A robot's rotor bearing must not move along its axis, and this small piece fills the space behind it. Datum: the bearing's rear face on the shaft's axis.

The bearing is 52 mm across. Its outer ring reaches in to 47.5 and has its outside edges broken by 0.5, and the inner one turns. It sits in a bore of 52 that runs on for 3.0 behind it. There the flat face of a brake is screwed against the bore's end with four M4 screws and covers everything outside 44. On the shaft, a snap ring 43.4 across turns in the same space.

The gear pushes the bearing toward the brake with up to 620 N. The depth of 3.0 varies by some hundredths from one joint to the next, yet no play may remain. Three joints of each robot use it: 600 a year.

Only the outer ring may be touched, so the spacer is a plain ring with a bore of 48 mm. It bears on the standing ring and clears the turning snap ring by 2.3 mm all round. Outside it is 51.9 mm, which drops into the bore by hand.

Its width does the work. At 3.03 mm it stands 0.03 proud of the bore, so the brake clamps the bearing before it meets its own seat. Holding every bore's depth to a hundredth would cost more than sorting rings, so they are kept in steps of 0.03 mm and picked at assembly.

The bearing's broken edge leaves 233 mm² to press on, from 48 to 51 mm across. The thrust puts 2.7 MPa there, but the brake's screws put on far more: at 7 kN each, about the most that an M4 of class 12.9 gives, they make 28 kN and 120 MPa. 6061-T6 yields at 276 MPa, so it is ample. The rings are turned and parted off bar.

CAD program (CadQuery, mm):

```python
"""Bearing spacer 40. The brake clamps the fixed bearing's outer ring through it. It is kept in steps of 0.03, and picked to stand proud of the end shield."""

import cadquery as cq

SPACER_W = 3
SPACER_PROUD = 0.03
BEARING = 52  # outer diameter

spacer = (
    cq.Workplane("XY")
    .circle((BEARING - 0.1) / 2)
    .circle((BEARING - 4) / 2)
    .extrude(SPACER_W + SPACER_PROUD)
)

result = spacer
```
